- Part of a safety brake on a robot motor's shaft: it carries the force of the brake's spring down to a ball bearing, and backs the brake's lowest friction shim.
- Datum: the bearing's upper face, on the shaft axis.
- Shaft: 25.01 mm across.
- Bearing: inner ring 28.8 mm across at its shoulder. The outer ring stands still and must not be touched.
- A fixed lip of the housing, 34.5 mm in bore, rises 1.5 mm above the datum.
- Friction shim: 35 mm across, its underside 3.8 mm above the datum.
- Spring force 550 N, always on. Turns with the shaft at up to 3,030 rpm.
- Light oil, inside a closed housing.
- 12,000 a year.

The force arrives 35 mm across and has to leave on a ring 28.8 mm across, past a fixed lip. That makes a sleeve with a flange on top.

The sleeve is 27.6 mm outside, so it stays on the inner ring. The flange is 35 mm across and 1.5 mm thick, and backs the whole shim. Its underside is 2.3 mm above the bearing, 0.8 mm clear of the lip.

The sleeve's end carries 550 N on about 80 mm², or 7 MPa. Even with all the force at the flange's rim, bending there is about 63 MPa, so plain free-cutting steel will do. It is turned from bar and oiled.

The bore is 25.09 mm, which slides on by hand. It needs no key: the spring clamps it, and nothing slips on its faces.

The model, in FreeCAD:

```python
"""Large brake collar. The bearing's upper face, the datum, lies at z = 21; the flange is up."""

import math
import FreeCAD as App
import Part
from FreeCAD import Vector

BEARINGS = {6800: (10, 19, 5), 6802: (15, 24, 5), 6805: (25, 37, 7)}  # bore, outside, width
PLAY = 0.045  # off the radius of a pilot that is pushed home and turned by hand
STAR_AT, FRICTION_T = 7.6, 0.8
BRAKE_COLLAR = (1.3, 1.5)  # wall of its sleeve, thickness of its flange

bearing = 6805
deck = 18
bearing_top = 21
shim_d = 35
journal_r = BEARINGS[bearing][0] / 2
star_at = deck + STAR_AT


def half_section(points):
    """The face of (radius, height) points that a round piece is revolved from."""
    corners = [Vector(r, 0, z) for r, z in points]
    return Part.Face(Part.makePolygon(corners + corners[:1]))


def broken(points):
    """A profile in which each (radius, height, chamfer) corner is cut back along both of its edges."""
    out = []
    for k, (r, z, *size) in enumerate(points):
        for other in (points[k - 1], points[(k + 1) % len(points)]) if size else ():
            run = math.hypot(other[0] - r, other[1] - z)
            out.append((r + (other[0] - r) * size[0] / run, z + (other[1] - z) * size[0] / run))
        if not size:
            out.append((r, z))
    return out


def brake_collar_profile():
    """Its flange backs the lower friction shim; its sleeve clamps the rear bearing's inner ring with the brake's spring."""
    bore, sleeve, top = journal_r + PLAY, journal_r + BRAKE_COLLAR[0], star_at - FRICTION_T
    under = top - BRAKE_COLLAR[1]
    return broken([(bore, bearing_top, 0.3), (sleeve, bearing_top), (sleeve, under), (shim_d / 2, under), (shim_d / 2, top, 0.2), (bore, top)])


profile = brake_collar_profile()

result = half_section(profile).revolve(Vector(0, 0, 0), Vector(0, 0, 1), 360)
Part.show(result)
```
